Design the lower shell of a toy snake's head; 200,000 a year, for indoor floors. Datum: floor, middle plane, x aft.

- Skull: 1.2 mm wall; seam half width/height 10.1/19.4 at x −25, 17.2/13.6 at −13, 19.1/11.4 at 0, 16.8/11.7 at 13, 10.7/12 at 23.
- Four 1.7 mm screws from below, 3.2 mm heads, at x −19.2 and 13.2, y ±9.9. They clamp gearbox ears whose undersides are at z 17.
- Wheels: 22 × 4 mm, axle x −1.5, z 11, inner faces y ±10.5.
- Gearbox nose: radius 5.2 about x −16.1, z 18.4, 14.4 mm wide with rounded edges. The motor bay behind it is as wide, with square edges, from x 1 to 18.9 and from z 12.8 up.
- Belly board underside z 8.15. Below it hang a switch, 3.7 × 8.6 × 3.6 at x 10.6 (knob 1.5 square, travel 2), and a socket, 3.2 × 4.25 × 4.2 at x 15.5, both used from below.
- Neck: 2.3 mm upright peg at x 23, swinging 16° each way; the neck's shoulder starts at x 26.3 on the middle plane.

A child may pinch it with 50 N. It should look scaled.

The jaw locates the belly parts, takes the screws and hides the wheels, so one ABS moulding with a 1.2 mm wall does it all. It parts at the seam, and everything is shaped to leave up or down.

Screw posts rise to z 17 and back the gearbox ears. Their 3.5 mm wells leave a 1 mm seat for each head. All four have a flat toward the gearbox, 2.5 mm from the screw's axis at the top. It leaves the gearbox 0.2 mm a side there and 0.15 mm at the foot of the motor bay, and keeps a 0.76 mm wall beside the well. Fully round posts would leave 0.05 mm a side at most, and the rear two nothing at the foot of the bay. Above the seam, the front two would also run about 0.3 mm into the skull's wall, so there they are trimmed to follow it, 0.3 to 0.4 mm inside.

The wheel slots leave at least 0.3 mm at the sides and 0.4 mm at the ends, and widen downward with draft. Fenders outside them cover the wheels and stiffen the cut edge.

Switch and socket sit in pockets 0.3 mm larger than their bodies. A bought body can be 0.1 mm oversize and soldered 0.1 mm off its place either way, which takes 0.3 mm; with 0.08 mm, many boards would not go in. A flared lead-in guides the board down, and a flared window below the socket lets the plug through.

Ribs rise past the seam just inside the skull and keep the two rims in line. A shallow relief clears the gearbox nose. The neck's peg turns in a 2.5 mm hole. The scales fade toward the parting line, so the flanks need no slides.

The part in CadQuery (millimetres):

```python
"""Jaw."""

import math
import cadquery as cq

DRAFT = 0.7
SLOPE = math.tan(math.radians(DRAFT))
MID = 12.0  # height of the widest line from x 17 aft
LEAN = 0.04  # draft of the flanks at that line
HEAD_HINGE = 23.0
BELLY_FULL = 0.6  # 0 is an ellipse, 1 nearly square
LAP = 3.0
RAKE = 0.05
PEG_HOLE = 2.5
SCALE_KEEL = 0.25
SCALE_SUNK = 0.025
SCALE_FILL = 0.95
SCALE_FOOT = 5.5
HEAD = [(-29.3, 0.9, 20.8, 22.2, 21.3, 0.6, 22, 0), (-29, 3.2, 20, 25, 21.2, 1.6, 24.5, 5), (-28.2, 5.6, 19, 28.2, 20.9, 2.3, 27.7, 15),
        (-27, 7.7, 18, 31, 20.4, 2.9, 30.5, 26), (-25, 10.1, 16.6, 32.1, 19.4, 4.9, 31.1, 28), (-21, 13.3, 13.5, 32.9, 17.3, 8.4, 31, 28),
        (-17, 15.6, 10.6, 33.2, 15.3, 11.3, 30.7, 28), (-13, 17.2, 8, 33.2, 13.6, 13.3, 30, 25), (-7, 18.6, 4.6, 32.9, 12, 13.6, 28.8, 4),
        (0, 19.1, 3.3, 32.3, 11.4, 13.6, 28, 0), (7, 18.6, 3.3, 31, 11.4, 13.2, 27, 0), (13, 16.8, 3.4, 29, 11.7, 11.8, 25.2, 0),
        (17, 14.4, 3.5, 27, MID, 10, 23.3, 0), (20, 11.9, 3.5, 25.6, MID, 8.3, 21.8, 0), (23, 10.7, 3.5, 25.1, MID, 7.6, 21.4, 0), (27, 10.5, 3.5, 25.1, MID, 7.5, 21.4, 0)]
HEAD_WALL = 1.2
CHIN_FROM = -26.5
HEAD_SCREWS = [(x, side * 9.9) for x in (-19.2, 13.2) for side in (-1, 1)]
LUG_Z = 17.0
SEAM_RIBS = (-6.5, 3.5)
SCREW_CLEAR = 1.9
WELL_D = 3.5
WELL_WALL = 0.95
POST_FLAT = 2.5  # from a screw's axis to the flat of its post, at the top
LEAD_IN = 0.3
AXLE = cq.Vector(-1.5, 11.0)
WHEEL_D = 22.0
WHEEL_W = 4.0
WHEEL_DEPTH = 10.5
MODULE = 0.3
PINION_TEETH = 9
SECOND_TEETH = 40
OUTPUT_TEETH = 30
IDLER_TEETH = 15
CRANK_TEETH = 26
SHIFT = 0.4
SECOND_WAY, CROWN_WAY, TONGUE_WAY = 140.0, 18.0, 160.0  # from each gear to the next, up from aft
toward = lambda way, length: cq.Vector(math.cos(math.radians(way)), math.sin(math.radians(way))) * length
SECOND = AXLE + toward(SECOND_WAY, MODULE * (OUTPUT_TEETH + PINION_TEETH) / 2)
CROWN = SECOND + toward(CROWN_WAY, MODULE * (SECOND_TEETH + PINION_TEETH) / 2)
IDLER = SECOND + toward(TONGUE_WAY, MODULE * ((PINION_TEETH + IDLER_TEETH) / 2 + SHIFT))
CRANK = IDLER + toward(TONGUE_WAY, MODULE * ((IDLER_TEETH + CRANK_TEETH) / 2 - SHIFT))
CROWN_OUT = 5.2
CASE_OUT = 7.2
CASE_WALL = 1.0
CASE_PLAY = 0.3
DECK = CROWN.y + CROWN_OUT + CASE_PLAY + CASE_WALL
TONGUE_RISE = 16.0
NOSE = CRANK + toward(180 - TONGUE_RISE, 0.95)  # the centre of the gearbox's round front end
BELLY_Z = 8.15
SWITCH_X = 10.6
SWITCH_SIZE = (3.7, 8.6, 3.6)
SWITCH_TRAVEL = 2.0
KNOB = 1.5
SOCKET_X = 15.5
SOCKET_SIZE = (3.2, 4.25, 4.2)
SWITCH_Z, SOCKET_Z = BELLY_Z - SWITCH_SIZE[2], BELLY_Z - SOCKET_SIZE[2]


def pairs(items):
    """Each item with the next one."""
    return list(zip(items, items[1:]))


def totals(steps):
    """The running total of the steps, from 0."""
    out = [0]
    for step in steps:
        out.append(out[-1] + step)
    return out


def blend(rows, s, keys=None):
    """The row at s, on curves that pass through the given rows without overshooting them."""
    keys = keys or [row[0] for row in rows]
    k = max(i for i in range(len(rows) - 1) if i == 0 or keys[i] <= s)
    step = keys[k + 1] - keys[k]
    t, out = (s - keys[k]) / step, []
    for column in zip(*rows):
        rates = [(b - a) / (q - p) for (a, b), (p, q) in zip(pairs(column), pairs(keys))]
        slopes = [rates[0], *(2 * p * q / (p + q) if p * q > 0 else 0 for p, q in pairs(rates)), rates[-1]]
        out.append((1 - t) ** 2 * ((1 + 2 * t) * column[k] + t * step * slopes[k]) + t * t * ((3 - 2 * t) * column[k + 1] + (t - 1) * step * slopes[k + 1]))
    return out


def even(rows, count):
    """Rows at even steps along the surface, so that a loft through them doesn't bulge."""
    keys = totals(math.hypot(b[0] - a[0], max(abs(v - u) for u, v in zip(a[1:4], b[1:4]))) for a, b in pairs(rows))
    return [blend(rows, keys[-1] * k / (count - 1), keys) for k in range(count)]


def arch(x, half, mid, to, full):
    """Half a section: from one flank at height mid, over the height to, to the other flank."""
    rise, knee = to - mid, 0.63 + 0.27 * full
    side = [(half, mid), (half - min(LEAN * abs(rise), 0.2 * half), mid + rise * knee), (half * (0.63 + 0.4 * full), mid + rise * (1.6 - knee / 2))]
    return cq.Edge.makeBezier([cq.Vector(x, y, z) for y, z in side] + [cq.Vector(x, -y, z) for y, z in reversed(side)])


def section(x, half, belly, mid):
    """The body's outline across X, below mid."""
    chord = cq.Edge.makeLine(cq.Vector(x, -half, mid), cq.Vector(x, half, mid))
    return cq.Wire.assembleEdges([arch(x, half, mid, belly, BELLY_FULL), chord])


def skull_section(x, half, underside, crown, seam, brow_y, brow_z, crease):
    """Two flanks and the crown, which meet at the brow; the crease is the ridge over the eyes."""
    foot, brow, top = cq.Vector(x, half, seam), cq.Vector(x, brow_y, brow_z), cq.Vector(x, 0, crown)
    flank_slope, crown_slope = math.atan2(brow_z - seam, half - brow_y), math.atan2(crown - brow_z, brow_y)
    mean = (flank_slope + crown_slope) / 2
    steep, flat = min(mean + math.radians(crease), math.radians(80)), max(mean - math.radians(crease), 1.2 * crown_slope)
    reach, span = (brow - foot).Length / 3, (top - brow).Length * 0.4
    flank = [foot, foot + cq.Vector(0, -LEAN, 1) * reach, brow + cq.Vector(0, math.cos(steep), -math.sin(steep)) * reach, brow]
    near = brow + cq.Vector(0, -math.cos(flat), math.sin(flat)) * span
    roof = [brow, near, cq.Vector(x, brow_y * 0.22, (16 * crown - brow_z - 5 * near.z) / 10)]
    left = lambda points: [cq.Vector(p.x, -p.y, p.z) for p in reversed(points)]
    return cq.Wire.assembleEdges([cq.Edge.makeBezier(flank), cq.Edge.makeBezier(roof + left(roof)),
                                  cq.Edge.makeBezier(left(flank)), cq.Edge.makeLine(left(flank)[-1], foot)])


def beyond_vee(x, rake):
    """All that lies aft of a V across the body, whose arms run aft by rake."""
    outline = [(x + 20 * rake, -20), (x, 0), (x + 20 * rake, 20), (x + 80, 20), (x + 80, -20)]
    return cq.Workplane("XY", origin=(0, 0, MID - 25)).polyline(outline).close().extrude(50)


def polygon_face(points):
    """A flat face with these corners."""
    return cq.Face.makeFromWires(cq.Wire.makePolygon(points, close=True))


def spot_on(face, u, v):
    """The normal and the point of a face at these shares of its two directions."""
    u0, u1, v0, v1 = face._uvBounds()
    return face.normalAt(u0 + u * (u1 - u0), v0 + v * (v1 - v0))


def scales(face, columns, rows, keep):
    """The keeled scales of a face, which lie in staggered rows.
    The mould half draws them downward, so they fade toward its parting line"""
    point = lambda u, v: spot_on(face, u, v)[1]
    lengthwise = abs(point(1, 0.5).x - point(0, 0.5).x) > abs(point(0.5, 1).x - point(0.5, 0).x)
    uv = lambda along, across: (along, across) if lengthwise else (across, along)
    girdle = [point(*uv(0.5, k / 12)) for k in range(13)]
    run = totals((b - a).Length for a, b in pairs(girdle))

    def spot(i, j):
        across = blend([(k / 12,) for k in range(13)], run[-1] * j / (2 * columns), run)[0]
        return uv(i / (2 * rows), across)

    out = []
    for i in range(1, 2 * rows):
        for j in range(1 + i % 2, 2 * columns, 2):
            normal, centre = spot_on(face, *spot(i, j))
            corners = [point(*spot(i + di * SCALE_FILL, j + dj * SCALE_FILL)) - normal * SCALE_SUNK for di, dj in ((-1, 0), (0, -1), (1, 0), (0, 1))]
            hollow = (centre - (corners[0] + corners[2]) * 0.5).dot(normal) < 0
            if hollow or not all(keep(p) for p in corners):
                continue
            middle, size = (corners[1] + corners[3]) * 0.5, min((corners[1] - corners[3]).Length, (corners[0] - corners[2]).Length) / 2
            keel = middle + (max(corners[::2], key=lambda p: p.x) - middle) * 0.2
            for share in (1, 0.65):
                facets = [(a, b, keel + normal * (SCALE_KEEL * size * share)) for a, b in pairs(corners + corners[:1])]
                ways = [(b - a).cross(c - a).normalized() for a, b, c in facets]
                if all(-w.z * w.dot(normal) > SLOPE for w in ways):
                    out.append(cq.Shell.makeShell([polygon_face(f) for f in facets]))
                    break
    return out


def textured(part, skin, coat):
    """A piece with its scales on. The skin and its scales are trimmed to each other, and what lies outside is sewn to the piece's other faces."""
    bare, others = [], []
    for f in part.Faces():
        on_skin = f.geomType() == skin.geomType() and skin.distance(cq.Vertex.makeVertex(*spot_on(f, 0.5, 0.5)[1].toTuple())) < SCALE_SUNK
        (bare if on_skin else others).append(f)
    trimmed = cq.Compound.makeCompound(bare).fuse(*coat).Faces()
    facets = [f for f in trimmed if f.geomType() == "PLANE" and sum(e.geomType() == "LINE" for e in f.Edges()) == 2]  # two ridges and a curved foot
    return cq.Solid.makeSolid(cq.Shell.makeShell(others + facets + [f for f in trimmed if f.innerWires()]))


def post(x, y, start, end, d, draft=DRAFT):
    """An upright cone of diameter d at start, which widens toward end by its draft."""
    length = abs(end - start)
    return cq.Solid.makeCone(d / 2, d / 2 + length * math.tan(math.radians(draft)), length, cq.Vector(x, y, start), cq.Vector(0, 0, end - start))


def block(x, y, start, end, size, draft=DRAFT):
    """An upright block of that size at start, which widens toward end by its draft."""
    grow = 2 * abs(end - start) * math.tan(math.radians(draft))
    corners = lambda z, more: [cq.Vector(x + u * (size[0] + more) / 2, y + v * (size[1] + more) / 2, z) for u, v in ((-1, -1), (1, -1), (1, 1), (-1, 1))]
    near, far = corners(start, 0), corners(end, grow)
    sides = [(near[k - 1], near[k], far[k], far[k - 1]) for k in range(4)]
    return cq.Solid.makeSolid(cq.Shell.makeShell([polygon_face(f) for f in (near, far, *sides)]))


def seam_ribs(spots, within):
    """Ribs in a lower shell that stand just inside the upper one and locate it. A spot is x, the y of the inner wall, and the seam's height."""
    ribs = []
    for x, wall, seam in spots:
        for side in (-1, 1):
            ribs += [block(x, side * (wall - 0.75), seam + 1, 0, (1, 1)), block(x, side * (wall + 0.2), seam - 0.15, 0, (0.9, 1.6))]
    return cq.Workplane().newObject(ribs).combine().intersect(within)


def head_body(side, inset=0.0, past=0.0):
    """The skull (side 1) or the jaw (side -1) as a solid, drawn in by inset and reaching past the seam."""
    rows = []
    for x, half, underside, crown, seam, brow_y, brow_z, crease in even(HEAD, 30):
        less = lambda size: inset * min(1, size / 3)
        x += inset * (min(1, max(0, -x / 24)) - 0.6 * max(0, 1 - abs(x - 17) / 6) + 0.2 * (x > HEAD_HINGE + LAP))
        rim = (min if side > 0 else max)(seam, blend(HEAD, x)[4]) - side * past
        rows.append((x, half - less(half / 2), underside + less(seam - underside), crown - less((crown - seam) / 2), rim,
                     brow_y - 0.85 * less(brow_y / 2), brow_z - 0.85 * less((crown - seam) / 2), crease))
    return cq.Solid.makeLoft([skull_section(*row) if side > 0 else section(row[0], row[1], row[2], row[4]) for row in rows])


body = head_body(-1)
fender_y, seated = WHEEL_DEPTH + WHEEL_W, ((SWITCH_X, SWITCH_Z, SWITCH_SIZE), (SOCKET_X, SOCKET_Z, SOCKET_SIZE))
clear = lambda p: (SCALE_FOOT - 1 < p.z and CHIN_FROM < p.x < HEAD_HINGE + LAP - 0.8 and all(math.hypot(p.x - x, p.y - y) > WELL_D / 2 + 0.7 for x, y in HEAD_SCREWS)
                   and (abs(p.x - AXLE.x) > WHEEL_D / 2 + 1.2 or abs(p.y) < WHEEL_DEPTH - 1))

profile = (
    cq.Sketch()
    .polygon([(fender_y - 1, 4.2), (fender_y + 1.7, 4.2), (fender_y + 3.6, 11), (fender_y - 1, 11), (fender_y - 1, 4.2)])
    .vertices(">(1,-1,0)")
    .fillet(1.0)
)
fender = (
    cq.Workplane("YZ", origin=(AXLE.x, 0, 0))
    .placeSketch(profile)
    .revolve(360, (0, 17, 0), (1, 17, 0))
    .cut(cq.Workplane("XY", origin=(AXLE.x, fender_y, 10.5)).box(40, 20, 30, centered=(True, True, False)))
)
flare = max(fender.faces("%CONE").vals(), key=lambda f: f.Area())
fender_scales = scales(flare, 3, 11, lambda p: p.z < 8.5 and not body.isInside(p))
fenders = (
    cq.Workplane(obj=textured(fender.val(), flare, fender_scales))
    .mirror("XZ", union=True)
    .cut(head_body(-1, HEAD_WALL / 2, 1.5))
)

fittings = cq.Workplane().newObject([post(x, y, LUG_Z, 0, WELL_D + 2 * WELL_WALL - 0.1) for x, y in HEAD_SCREWS]).combine()
for x, y in HEAD_SCREWS[1::2]:  # room for the gearbox between the posts
    fittings = fittings.cut(block(x, 0, LUG_Z, 0, (6, 2 * (y - POST_FLAT)), -DRAFT))
for x, _, size in seated:
    fittings = fittings.union(block(x, 0, BELLY_Z, 0, (size[0] + 2, size[1] + 2)))
# above the seam, the posts stay clear of the skull's wall
fittings = fittings.intersect(cq.Workplane(obj=head_body(-1, HEAD_WALL / 2, -0.3)).union(head_body(1, HEAD_WALL + 0.2, 1.5)))

spots = [blend(HEAD, x) for x in SEAM_RIBS]
ribs = seam_ribs([(row[0], row[1] - HEAD_WALL - 0.15, row[4]) for row in spots], head_body(-1, HEAD_WALL * 0.4, 1.5))

# the bare jaw, with the hole of the head hinge
jaw = (
    cq.Workplane(obj=body)
    .cut(head_body(-1, HEAD_WALL, 0.5))
    .cut(beyond_vee(HEAD_HINGE + LAP, -RAKE))
    .cut(cq.Workplane("XY", origin=(HEAD_HINGE, 0, MID)).circle(PEG_HOLE / 2).extrude(20, both=True))
    .union(fenders)
    .union(fittings)
    .union(ribs)
)
for side in (-1, 1):
    jaw = jaw.cut(block(AXLE.x, side * (WHEEL_DEPTH + WHEEL_W / 2), 20, 0, (WHEEL_D + 0.8, WHEEL_W + 0.6)))
# a shallow relief under the gearbox
jaw = jaw.cut(cq.Workplane("XZ", origin=(NOSE.x, 0, NOSE.y)).circle(DECK - NOSE.y + 0.18).extrude(CASE_OUT - 0.15, both=True))
for x, y in HEAD_SCREWS:
    jaw = jaw.cut(post(x, y, LUG_Z - 1, 0, WELL_D))
jaw = jaw.cut(cq.Workplane("XY", origin=(0, 0, LUG_Z)).pushPoints(HEAD_SCREWS).circle(SCREW_CLEAR / 2).extrude(2, both=True))
for x, foot, size in seated:
    pocket = (size[0] + 0.3, size[1] + 0.3)  # for the spread of the bodies and of their soldering
    jaw = jaw.cut(block(x, 0, foot, BELLY_Z + 1, pocket)).cut(block(x, 0, BELLY_Z - 2 * LEAD_IN, BELLY_Z + 1, pocket, 30))
jaw = jaw.cut(block(SWITCH_X, 0, SWITCH_Z + 1, 0, (KNOB + 0.4, KNOB + SWITCH_TRAVEL + 0.4)))
jaw = jaw.cut(block(SOCKET_X, 0, SOCKET_Z + 0.5, 0, (SOCKET_SIZE[0] + 0.05, SOCKET_SIZE[1] + 0.05), 20))

skin = min(body.Faces(), key=lambda f: spot_on(f, 0.5, 0.5)[1].z)
result = cq.Workplane(obj=textured(jaw.val(), skin, scales(skin, 18, 20, clear)))
```
